Two loose hooks go out with each helium compressor, so that a lab can hang the 9 mm mains cord under a bench and keep it off the floor. One end goes over a rail up to 18 mm thick and the other holds two runs of cord side by side, in dry rooms from 4 to 30 °C. A hook must keep its shape if somebody catches the cord and pulls with 200 N; at 300 compressors a year, that makes 600 hooks.

An S of round rod needs no fixing to the bench and has no edge to cut the cord. It is bent cold from 6 mm S235, tumbled and zinc-plated, which is enough for a dry room.

Both eyes have a 13 mm radius to the rod's centre, so one bending tool makes them. Inside, they are 20 mm wide: room for the 18 mm rail, or for two 9 mm cords with 2 mm to spare. A straight tip of 15 mm follows each eye, so the cord has to be lifted out and can't roll off the end of the curve.

The pull bends the eye with a lever of 13 mm. That gives 200 × 13/21.2 = 123 MPa, plus 7 MPa of plain tension, and the tight curve adds about a fifth on its inside. S235 yields at 235 MPa, so the hook springs back. In 5 mm rod the bending alone would be 212 MPa before the curve's share, and the eye would open.

The model, in CadQuery:

```python
"""Hook."""

import cadquery as cq

HOOK_D = 6
HOOK_R = 13
HOOK_TIP = 15
HOOK_SHANK = 40

path = (
    cq.Workplane("XY")
    .moveTo(0, 0)
    .lineTo(0, HOOK_TIP)
    .threePointArc((HOOK_R, HOOK_TIP + HOOK_R), (2 * HOOK_R, HOOK_TIP))
    .lineTo(2 * HOOK_R, HOOK_TIP - HOOK_SHANK)
    .threePointArc(
        (3 * HOOK_R, HOOK_TIP - HOOK_SHANK - HOOK_R),
        (4 * HOOK_R, HOOK_TIP - HOOK_SHANK),
    )
    .lineTo(4 * HOOK_R, 2 * HOOK_TIP - HOOK_SHANK)
)

hook = cq.Workplane("XZ").circle(HOOK_D / 2).sweep(path)

result = hook
```
